- Hand knob that clamps a swinging arm between two friction pads.
- Datum: outer face of a thrust washer, 30 mm outside; distances run along the knob's axis.
- Behind the datum: the washer and a pressure plate, 5.5 mm together, with bores of 16.2 and 16.3 mm. The knob must centre both and push on the washer.
- A steel plate with an M12 thread begins 20 mm behind the datum and ends at 39 mm. Nothing may stand out behind it.
- Closing stroke: 0.5 mm.
- In front: a belt guard on the arm passes 24 mm from the knob's axis, and its outer face is 30 mm out. Fingers must stay clear of it. A neighbouring unit can come as near as 47 mm.
- About 700 N of clamping from 2 N m by hand, without tools, with oily fingers.
- 100 a year.

The guard decides the length. A 20 mm neck carries the head out to 32.5 mm, past the guard's face, and the 13 mm head ends at 45.5 mm, inside the 47 mm available.

All diameters share one axis, so the knob is turned from C45 bar and blackened. The head is 44 mm across and knurled: 2 N m then takes about 45 N on each side. A 30 mm collar covers the whole thrust washer. Behind it a 16 mm journal, 6 mm long, centres washer and pressure plate.

The M12 end is 32 mm long, including a relief at the shoulder. Its tip lies 38 mm behind the datum, so after the 0.5 mm stroke it is still inside the plate, with 18 mm of thread engaged. At the 9.4 mm relief, 700 N gives only 10 MPa.

The part in CadQuery (millimetres):

```python
"""Lock knob. Its collar presses the jaw on the lowered arm, through the thrust washer; z = 0 is the collar's face."""

import cadquery as cq

COARSE = {3: 0.5, 4: 0.7, 5: 0.8, 6: 1, 8: 1.25, 10: 1.5, 12: 1.75, 16: 2}
RELIEF = {1: 1.6, 1.25: 2, 1.5: 2.3, 1.75: 2.6, 2: 3}  # DIN 76: by so much a thread relief is under the diameter
LOCK_COLLAR, LOCK_NECK, LOCK_HEAD = (30, 3), (20, 29.5), (44, 13)  # the knob: diameter, length
LOCK_STUD = (12, 32)
LOCK_JOURNAL = (16, 6)


def shaft(d, length, z):
    """A plain step of the knob, from z upwards."""
    return cq.Workplane("XY", origin=(0, 0, z)).circle(d / 2).extrude(length)


# Steps of a thread and of its relief at the shoulder
d, length = LOCK_STUD
pitch = COARSE[d]
bottom = -length - LOCK_JOURNAL[1]
thread = shaft(d, length - 2 * pitch, bottom).faces("<Z").edges().chamfer(1.2)
relief = shaft(d - RELIEF[pitch], 2 * pitch, -LOCK_JOURNAL[1] - 2 * pitch)

journal = shaft(*LOCK_JOURNAL, -LOCK_JOURNAL[1]).faces("<Z").edges().chamfer(0.5)
collar = shaft(*LOCK_COLLAR, 0).faces("<Z or >Z").edges().chamfer(0.5)
neck = shaft(*LOCK_NECK, LOCK_COLLAR[1])
head = shaft(*LOCK_HEAD, LOCK_COLLAR[1] + LOCK_NECK[1]).faces("<Z or >Z").edges().chamfer(1.5)  # the head is knurled

knob = thread.union(relief).union(journal).union(collar).union(neck).union(head)

result = knob
```
